Please design the left and right walls of a printer's hood, one drawing for both. Four leaning walls and a flat roof form the hood, which is welded up and then screwed down as one.

The wall stands on a flat steel band. The foot of its inner face is a line 1480 mm long. Three M5 nuts are fixed under the band, 15 mm outside that line, at the middle and 550 mm to either side. The roof's underside is 405.5 mm above the band, and its edge lies 148 mm further in than the foot line. The front and rear walls lean equally and meet this one at the corners.

The roof weighs 17 kg, shared by four walls, and a light hose hangs from it. The hood keeps draughts and hands out; it carries nothing else. Our press brake folds 2.5 m. Number a year: 240.

Going in 148 mm over 405.5 mm of height is a lean of 20°. The wall is therefore a trapezium, about 1479 mm long at the foot and 1187 at the head, and goes on the brake in one piece.

Both long edges are folded by 70°, so that their 24 mm flanges lie level. The lower one turns outward on to the band, where its screws can be reached from outside. The upper one turns inward under the roof for welding. Its ends are cut back at a slant, so that they clear the flanges of the neighbouring walls.

The three holes are 6.5 mm, 1 mm more than usual for M5, because a welded hood has to find all its nuts at once.

The load is about 4 kg of roof, so 1.5 mm DC01 will do; the folds stiffen its long edges. It is laser cut, folded, and powder coated after welding.

The part in OpenSCAD (millimetres):

```openscad
// Hood side.

$fn = 96;

CLEARANCE = 5.5;  // M5
SKIN_T = 1.5;
HEIGHT = 2305;
CASTER_H = 102;
PAD_T = 8;
TUBE_H = 120;
FLOOR_T = 2;
BASE_Z = CASTER_H + PAD_T;
FLOOR_Z = BASE_Z + TUBE_H + FLOOR_T;
WALL_H = 1410;
BAND_Z = FLOOR_Z + WALL_H;
BAND_H = 256;
HOOD_Z = BAND_Z + BAND_H;
HOOD_Y = 740;
HOOD_LEAN = 20;
HOOD_FLANGE = 24;
HOOD_H = HEIGHT - HOOD_Z - SKIN_T;
HOOD_SCREWS = [-550, 0, 550];
HOOD_SCREW_OUT = 15;
eps = 0.01;

// From the sharp outside corner of a bend back to where the bend begins.
function setback(t, angle = 90) = 2 * t * tan(abs(angle) / 2);

// Folds a flange from the edge of a sheet that lies on XY, at y > 0. The edge runs
// from the origin along x. A positive angle folds the flange up.
module flange(length, leg, t, angle = 90, flare = 0) {
    pivot = angle > 0 ? 2 * t : -t;
    side = sign(angle);
    steps = ceil($fn * abs(angle) / 360);

    // bend
    rotate([90, 0, 90])
        linear_extrude(length)
            polygon(concat(
                [[eps, pivot - side * 2 * t]],
                [for (i = [0:steps]) let (a = abs(angle) * i / steps)
                    [-2 * t * sin(a), pivot - side * 2 * t * cos(a)]],
                [for (i = [steps:-1:0]) let (a = abs(angle) * i / steps)
                    [-t * sin(a), pivot - side * t * cos(a)]],
                [[eps, pivot - side * t]]
            ));

    // flat
    translate([0, 0, pivot])
        rotate([-angle, 0, 0])
            translate([0, 0, -pivot])
                linear_extrude(t)
                    polygon([
                        [0, eps], [0, 0], [-flare, -leg],
                        [length + flare, -leg], [length, 0], [length, eps]
                    ]);
}

half = HOOD_Y;

t = SKIN_T;
lean = HOOD_LEAN;
fold = 90 - HOOD_LEAN;
low = setback(t, fold);
high = (HOOD_H - t) / cos(lean) - setback(t, fold) / 2;
bottom = half - low * sin(lean);
top = half - high * sin(lean);

difference() {
    rotate([fold, 0, 0]) {
        linear_extrude(t)
            polygon([[-bottom, low], [bottom, low], [top, high], [-top, high]]);
        translate([-bottom, low, 0])
            flange(2 * bottom, HOOD_FLANGE, t, fold);
        translate([top - 2, high, 0])
            rotate([0, 0, 180])
                flange(2 * (top - 2), HOOD_FLANGE, t, -fold, flare = -HOOD_FLANGE);
    }
    for (x = HOOD_SCREWS)
        translate([x, -HOOD_SCREW_OUT, -eps])
            cylinder(d = CLEARANCE + 1, h = t + 2 * eps);
}
```
